A small crawling robot that should look like a soft animal needs a removable cover over its drives and electronics, 50 a year. It stands on a hub whose flat rim is 70 mm across. Inside that rim rises a lip of 33.4 mm outer radius. The lip has three slots, open at the top and then running 12 degrees sideways under it, counterclockwise seen from above, 1.85 mm high. They end round 39, 159 and 279 degrees and take lugs 5, 5 and 7 mm wide. At 104 degrees, 2.4 mm above the rim, the lip has a pilot hole for a 1.7 mm screw, in a flat pad that stands out to 33.55 mm. Under the cover, servo ears at 0, 60, 120, 180, 240 and 300 degrees reach 32.5 mm from the axis at 10 mm above the rim, the bosses over them 33 mm at 15 mm, drive housings 29.6 mm at 26 mm, and a board with its plugs 22 mm at 33 mm. The top may be up to 70 mm above the rim. Students will lift the robot by this cover.

The cover has to clear a stack that narrows upward, so an egg shape fits it closely: 80 mm across at 9 mm above the rim, and 51 mm high. The crown leans 7 mm to one side and two shallow dimples mark the skin, for the animal look. The wall is thickened behind the dimples.

It is printed in tough resin, rim toward the platform, because a mould would cost too much for 50 a year. The rim is sanded on a flat plate and the outside painted. The wall is 0.8 mm to keep weight off the top.

A bead of 33.6 mm radius fits over the lip with 0.2 mm of play, and all but touches the pad at the screw. Three lugs reach in 1 mm past the lip's face, so the dome doesn't hang on its screw alone. Their leading edges are chamfered to enter the slots, and the wide one allows only one position. The lugs go down at 27, 147 and 267 degrees, between the servo ears. The screw sits in a sunk boss and stops the dome turning back.

CAD program (CadQuery, mm):

```python
"""Dome."""

import math
import cadquery as cq

UP = cq.Vector(0, 0, 1)
LEAD_IN = 0.3
SMALL_CLEAR = 1.9
DOME_ROWS = [(0, 0, 35), (4, 0, 38.5), (9, 0, 40), (16, 0, 38), (24, 1, 34), (32, 2.5, 29),
             (40, 4.5, 23), (46, 6, 16.5), (50, 7, 8.5), (51, 7, 3.5), (51.2, 7, 0.5)]
DOME_SECTIONS = 26
DOME_WALL = 0.8
BEAD_R, BEAD_H, BEAD_SLOPE = 33.6, 1.5, 5  # the bead inside the rim, which fits over the hub's lip
BAYONET_LUGS = ((39, 5), (159, 5), (279, 7))
BAYONET_R = 32.4
LUG_NOSE = 0.5
DOME_SCREW_ANGLE, DOME_SCREW_Z, DOME_SEAT_R, DOME_SEAT_D = 104, 2.4, 35, 3.6
DIMPLES = [((8.3, -15.2, 46.7), (0.1, -0.55, 0.85), 6.5, 2, 10), ((8.3, -28.5, 31.9), (0.15, -0.85, 0.55), 5, 2.4, 80)]
DIMPLE_DEPTH = 0.3
RIM_R = DOME_ROWS[0][2]
COS, SIN = math.cos(math.radians(DOME_SCREW_ANGLE)), math.sin(math.radians(DOME_SCREW_ANGLE))
DOME_SCREW = cq.Plane(origin=(DOME_SEAT_R * COS, DOME_SEAT_R * SIN, DOME_SCREW_Z), xDir=(-SIN, COS, 0), normal=(COS, SIN, 0))


def smooth(rows, run):
    """A smooth curve through the rows, as a function of the distance along them."""
    rates = [[(v - u) / (t - s) for u, v in zip(a, b)] for a, b, s, t in zip(rows, rows[1:], run, run[1:])]
    steps = [t - s for s, t in zip(run, run[1:])]
    inner = [[(p * k + q * h) / (h + k) for p, q in zip(a, b)] for a, b, h, k in zip(rates, rates[1:], steps, steps[1:])]
    slopes = [rates[0], *inner, rates[-1]]

    def row_at(s):
        i = min(max(sum(start <= s for start in run) - 1, 0), len(steps) - 1)
        t, h = (s - run[i]) / steps[i], steps[i]
        return [(1 + 2 * t) * (1 - t) ** 2 * a + t * (1 - t) ** 2 * h * p + t * t * (3 - 2 * t) * b + t * t * (t - 1) * h * q
                for a, b, p, q in zip(rows[i], rows[i + 1], slopes[i], slopes[i + 1])]

    return row_at


def distances(points):
    run = [0]
    for a, b in zip(points, points[1:]):
        run.append(run[-1] + math.dist(a, b))
    return run


def dome_body(wall):
    """The dome's outside, or the room that lies a wall's thickness inside it."""
    run = distances([(z, r) for z, _, r in DOME_ROWS])
    row_at = smooth(DOME_ROWS, run)
    sections = []
    for i in range(DOME_SECTIONS):
        s = run[-1] * i / (DOME_SECTIONS - 1)
        (z, x, r), (z_on, _, r_on) = row_at(s), row_at(s + 0.01)
        inward = cq.Vector(z - z_on, r_on - r, 0).normalized() * wall
        radius = max(r + inward.x, DOME_ROWS[-1][2])
        sections.append(cq.Wire.makeCircle(radius, cq.Vector(x, 0, z + inward.y), UP))
    return cq.Workplane(obj=cq.Solid.makeLoft(sections))


outside, room = dome_body(0), dome_body(DOME_WALL)
reach = RIM_R + 10
bead = (
    cq.Workplane("XZ")
    .polyline([(BEAD_R + LEAD_IN, -1), (reach, -1), (reach, BEAD_H + (reach - BEAD_R) * math.tan(math.radians(BEAD_SLOPE))),
               (BEAD_R, BEAD_H), (BEAD_R, LEAD_IN), (BEAD_R + LEAD_IN, 0)])
    .close()
    .revolve(360, (0, 0, 0), (0, 1, 0))
)
boss = (
    cq.Workplane(DOME_SCREW)
    .circle(DOME_SEAT_D / 2 + DOME_WALL)
    .extrude(6, both=True)
    .cut(cq.Workplane("XY").circle(BEAD_R).extrude(10, both=True))
)
dimples = [(cq.Plane(origin=at, xDir=UP.cross(cq.Vector(facing)), normal=facing), *sizes) for at, facing, *sizes in DIMPLES]

room = room.cut(bead).cut(boss)
for skin, length, width, turn in dimples:  # keeps the wall's thickness behind the dimples
    backing = (
        cq.Workplane(skin)
        .ellipse(length / 2 + DOME_WALL, width / 2 + DOME_WALL, rotation_angle=turn)
        .extrude(-2 * DOME_WALL)
    )
    room = room.cut(backing)

mouth = (
    cq.Workplane("XZ")
    .polyline([(0, -1), (BEAD_R + LEAD_IN + 1, -1), (BEAD_R, LEAD_IN), (BEAD_R, BEAD_H + 0.5), (0, BEAD_H + 0.5)])
    .close()
    .revolve(360, (0, 0, 0), (0, 1, 0))
)
dome = outside.cut(room).cut(mouth)

for angle, width in BAYONET_LUGS:
    span = math.degrees(width / BEAD_R)
    lug = (
        cq.Workplane("XZ")
        .polyline([(BAYONET_R, LEAD_IN), (BEAD_R + 0.5, LEAD_IN), (BEAD_R + 0.5, BEAD_H), (BAYONET_R, BEAD_H)])
        .close()
        .revolve(span, (0, 0, 0), (0, 1, 0))
        .faces(">Z")
        .edges(">Y")
        .chamfer(LUG_NOSE)
        .rotate((0, 0, 0), (0, 0, 1), angle - span / 2)
    )
    dome = dome.union(lug)

dome = dome.cut(cq.Workplane(DOME_SCREW).circle(DOME_SEAT_D / 2).extrude(6))
dome = dome.cut(cq.Workplane(DOME_SCREW).circle(SMALL_CLEAR / 2).extrude(-3))

for skin, length, width, turn in dimples:
    dimple = (
        cq.Workplane(skin)
        .workplane(offset=-DIMPLE_DEPTH)
        .ellipse(length / 4, width / 8, rotation_angle=turn)
        .workplane(offset=2 * DIMPLE_DEPTH)
        .ellipse(3 * length / 4, 7 * width / 8, rotation_angle=turn)
        .loft(ruled=True)
    )
    dome = dome.cut(dimple)

result = dome
```
